Lower head of a vertical air cylinder, bore 25, which also guides the moving slide. Distances run from the piston rod's axis, heights from the underside. The 10 mm rod passes through; a 15 mm guide rod runs at +43. The barrel's turned end, 32 mm across and 29.5 long, with an O-ring in a groove round it, enters from above, its shoulder at height 120; two M5 threads in it lie at -26, ±6.5. Absorbers: M14 x 1.5, 67 long, at +22, facing down, with a 4 mm cap and 12 mm stroke, of which 11 is used when the slide's plate stops 2 mm below the underside, and turned from above by a 5 mm key; M20 x 1.5 at +77, upright, taking 350 N from a load that hangs on the piston rod's axis. A catch pin of 8 mm rises to height 48 at -15, with an M8 x 1 lock cylinder at height 17 and an M8 x 1 switch at 38 looking at it from the front. Another switch sits at +107, its lead held by a clip with an M3 screw in the front at +46, height 104. Air enters at G1/8. The rod seal must be changeable without taking off the barrel. 400 a year.

So many bores must agree that I mill it from one 6061-T6 block and cut the rods' bores from the underside in one set-up.

The guide rod gets 20 mm bushes at both ends of the 120 mm height. The M20 absorber's 350 N acts 77 mm from the load's axis, 27 N m, which over 100 mm between bush centres is up to 270 N on each. The barrel stands in a 32 mm socket, 30 deep, that bears its moments; the two M5 screws come up from counterbores and only hold it.

The rod's bush is pressed from below onto a shoulder. Under it a 16 mm gland takes the seal, held by a snap ring groove near the underside, so the seal comes out from below.

The block is 40 mm deep, and 44 from height 90 up, with a waist to the guide column. An ear 20 thick gives the M20 absorber its full thread; its upper 10 mm reach on as a finger for the switch.

The part in CadQuery (millimetres):

```python
"""Arm block."""

import math
import cadquery as cq

PY = (0, 1, 0)
NY = (0, -1, 0)
UP = (0, 0, 1)
DOWN = (0, 0, -1)
COARSE = {3: 0.5, 4: 0.7, 5: 0.8, 6: 1, 8: 1.25, 10: 1.5, 12: 1.75}  # ISO 261
CLEARANCE = {3: 3.4, 4: 4.5, 5: 5.5, 6: 6.6, 8: 9, 10: 11, 12: 13.5}  # ISO 273
PORT_D, PORT_PITCH, PORT_CORE = 9.728, 0.907, 8.8  # G1/8, ISO 228
DRILL_POINT = 140
LEAD_IN = 0.4


class Hole:
    """A hole from its mouth at, along way. kind: drill, flat, ream, bore or tap. sink: a counterbore's diameter and depth."""

    def __init__(self, at, way, d, depth, kind="drill", through=False, sink=(0, 0), core=0, drilled=0, lead=0, point=DRILL_POINT):
        self.at, self.way, self.d, self.depth = at, way, d, depth
        self.kind, self.through, self.sink = kind, through, sink
        self.core, self.drilled, self.lead, self.point = core, drilled, lead, point


def plain(at, way, d, depth, through=True):
    return Hole(at, way, d, depth, "drill", through)


def reamed(at, way, d, depth, through=True, kind="ream"):
    return Hole(at, way, d, depth, kind, through, lead=LEAD_IN)


def tapped(at, way, d, depth, through=False, pitch=0, drilled=0, sink=(0, 0)):
    pitch = pitch or COARSE[d]
    core = PORT_CORE if d == PORT_D else round((d - pitch) * 10 + 0.01) / 10
    return Hole(at, way, d, depth, "tap", through, sink, core, drilled or (depth if through else depth + math.ceil(2.5 * pitch)))


def port(at, way, drilled):
    return tapped(at, way, PORT_D, 7, pitch=PORT_PITCH, drilled=drilled)


SOCKET_D, SOCKET_L = 32, 30  # the barrel's turned end stands in the block and bears its moments; the two screws only hold it in
BARREL_PORTS = [(-26, -6.5), (-26, 6.5)]
BLOCK_H = 120
BLOCK_HALF = 20
BLOCK_LEFT = -37
COLLAR = 2
GUIDE_X = 43
GUIDE_BOSS_R = 16
GUIDE_BUSH_D = 19
ROD_BUSH_D = 14
ROD_BUSH_L = 25
ROD_SEAL_D = 16
ROD_GLAND_L = 4.5
ROD_GLAND_Z = 9.5
BACKING_T = 2
SNAP_T = 1
SNAP_GROOVE_D = 16.5
SNAP_GROOVE_W = 1.1
SNAP_Z, ROD_BUSH_Z = ROD_GLAND_Z - BACKING_T - SNAP_T, ROD_GLAND_Z + ROD_GLAND_L + 0.2
UP_DAMPER_X, UP_DAMPER_M, UP_DAMPER_L, UP_DAMPER_STROKE, UP_DAMPER_USED, UP_DAMPER_CAP, UP_DAMPER_KEY = 22, 14, 67, 12, 11, 4, 5
DAMPER_X = 77
DAMPER_M = 20
EAR_Z, EAR_H, FINGER_X, FINGER_H, FINGER_HALF = 90, 20, 113, 10, 8  # above the block's sole
CATCH_X = -15
CATCH_D = 8
LOCK_Z = 17
DOWN_SWITCH_X, BLOCK_PORT_X, BLOCK_PORT_Z = 107, -5, 80
UP_SWITCH_Z = 38
UP_SWITCH_M = 8
CATCH_TOP = 50
PLATE_GAP = 2
UP_DAMPER_Z = UP_DAMPER_CAP + UP_DAMPER_STROKE - UP_DAMPER_USED - PLATE_GAP
LEAD_CLIP_X, LEAD_CLIP_Z = 46, 104
BLOCK_SCREW_HOLES = [plain((x, y, BLOCK_H), DOWN, CLEARANCE[5], 49) for x, y in BARREL_PORTS]
BLOCK_HOLES_TOP = [*BLOCK_SCREW_HOLES, plain((0, 0, BLOCK_H), DOWN, 12, BLOCK_H - ROD_BUSH_Z - ROD_BUSH_L),
                   plain((UP_DAMPER_X, 0, BLOCK_H), DOWN, UP_DAMPER_KEY + 1.5, BLOCK_H - UP_DAMPER_Z - UP_DAMPER_L - 4), tapped((DAMPER_X, 0, EAR_Z + EAR_H), DOWN, DAMPER_M, EAR_H, True, 1.5),
                   tapped((DOWN_SWITCH_X, 0, EAR_Z + EAR_H), DOWN, 3, FINGER_H, True)]
GUIDE_WAY, GUIDE_MOUTH = reamed((GUIDE_X, 0, 0), UP, GUIDE_BUSH_D, BLOCK_H), reamed((GUIDE_X, 0, BLOCK_H), DOWN, GUIDE_BUSH_D, 1)
BARREL_SOCKET = Hole((0, 0, BLOCK_H), DOWN, SOCKET_D, SOCKET_L, "bore", lead=0.8)
ROD_BUSH_SEAT = Hole((0, 0, 0), UP, ROD_BUSH_D, ROD_BUSH_Z + ROD_BUSH_L, "bore")
ROD_GLAND = reamed((0, 0, 0), UP, ROD_SEAL_D, ROD_GLAND_Z + ROD_GLAND_L, False, "bore")
ROD_BUSH_MOUTH = reamed((0, 0, ROD_GLAND.depth), UP, ROD_BUSH_D, 1)
UP_DAMPER_HOLE = tapped((UP_DAMPER_X, 0, 0), UP, UP_DAMPER_M, UP_DAMPER_Z + UP_DAMPER_L + 3, pitch=1.5, sink=(UP_DAMPER_M + 0.5, 45))
BLOCK_HOLES_SOLE = [*[Hole((x, y, 0), UP, 10, 72, "flat") for x, y in BARREL_PORTS], GUIDE_WAY, plain((CATCH_X, 0, 0), UP, CATCH_D + 1, CATCH_TOP + 1, False), UP_DAMPER_HOLE]
BLOCK_SET_HOLE = tapped((UP_DAMPER_X, 17, 58), NY, 4, 11, True)
BLOCK_HOLES_FRONT = [port((BLOCK_PORT_X, -BLOCK_HALF, BLOCK_PORT_Z), PY, BLOCK_HALF - 2), tapped((CATCH_X, -BLOCK_HALF, LOCK_Z), PY, 8, 10, pitch=1, drilled=BLOCK_HALF - 1),
                     tapped((LEAD_CLIP_X, -GUIDE_BOSS_R - COLLAR, LEAD_CLIP_Z), PY, 3, 5.5, drilled=6.5), tapped((CATCH_X, -BLOCK_HALF, UP_SWITCH_Z), PY, UP_SWITCH_M, BLOCK_HALF - 2, True, 1)]


def hole_profile(h):
    """Radius and depth of each step of a hole."""
    r, mouth = h.d / 2, 0.2 * (h.kind != "tap" or h.through)
    steps = [(h.sink[0] / 2, -mouth), (h.sink[0] / 2, h.sink[1]), (r, h.sink[1])] if h.sink[0] else [(r + h.lead, -mouth), (r + h.lead, 0), (r, h.lead)] if h.lead else [(r, -mouth)]
    steps.append((r, h.depth))
    if h.kind == "tap" and not h.through:
        steps += [(h.core / 2, h.depth), (h.core / 2, h.drilled)]
    r, end = steps[-1]
    point = 0 if h.through or h.kind in ("flat", "bore") else r / math.tan(math.radians(h.point / 2))
    return [(0, -mouth), *steps, (0, end + point)]


def turned(profile, at, way):
    """Revolves points (radius, depth) about the line from at along way, which is square to x."""
    x = cq.Vector(1, 0, 0)
    plane = cq.Plane(origin=at, xDir=x, normal=x.cross(cq.Vector(*way)))
    return cq.Workplane(plane).polyline(profile).close().revolve(360, (0, 0), (0, 1))


def drill(body, *holes):
    for h in holes:
        body = body.cut(turned(hole_profile(h), h.at, h.way))
    return body


def rounded(points):
    """A sketch through corners (u, v, radius)."""
    corners = [p[:2] for p in points]
    outline = cq.Sketch().polygon([*corners, corners[0]])
    for u, v, r in points:
        outline = outline.reset().vertices(cq.selectors.NearestToPointSelector((u, v, 0))).fillet(r)
    return outline.reset()


EAR_HALF = GUIDE_BOSS_R + COLLAR
EAR_END = [(DAMPER_X + EAR_HALF, EAR_HALF, EAR_HALF - 1)]
FINGER_END = [(DAMPER_X + 13, EAR_HALF, 12), (FINGER_X, FINGER_HALF, 6)]


def block_plan(grow, end=None):
    """The cylinder's lower head, and joined to it by a waist the column round the guide rod, or an end that reaches further."""
    a, b = BLOCK_HALF + grow, GUIDE_BOSS_R + grow
    half = [(BLOCK_LEFT - grow, a, 8 + grow), (14 + grow, a, 12), (26, b - 3, 11), (GUIDE_X - 6, b, 12), *(end or [(GUIDE_X + b, b, b - 1)])]
    return rounded([*half[::-1], *[(x, -y, r) for x, y, r in half]])


def layer(plan, z, height):
    return cq.Workplane("XY", origin=(0, 0, z)).placeSketch(plan).extrude(height)


block = (
    layer(block_plan(0), 0, EAR_Z)
    .union(layer(block_plan(COLLAR, EAR_END), EAR_Z, EAR_H - FINGER_H))
    .union(layer(block_plan(COLLAR, FINGER_END), EAR_Z + EAR_H - FINGER_H, FINGER_H))
    .union(layer(block_plan(COLLAR), EAR_Z + EAR_H, BLOCK_H - EAR_Z - EAR_H))
)
block = drill(block, *BLOCK_HOLES_TOP, *BLOCK_HOLES_SOLE, *BLOCK_HOLES_FRONT, BLOCK_SET_HOLE, BARREL_SOCKET, ROD_BUSH_SEAT, ROD_GLAND, ROD_BUSH_MOUTH, GUIDE_MOUTH)
block = block.cut(cq.Workplane("XY", origin=(0, 0, SNAP_Z)).circle(SNAP_GROOVE_D / 2).extrude(SNAP_GROOVE_W))

result = block
```
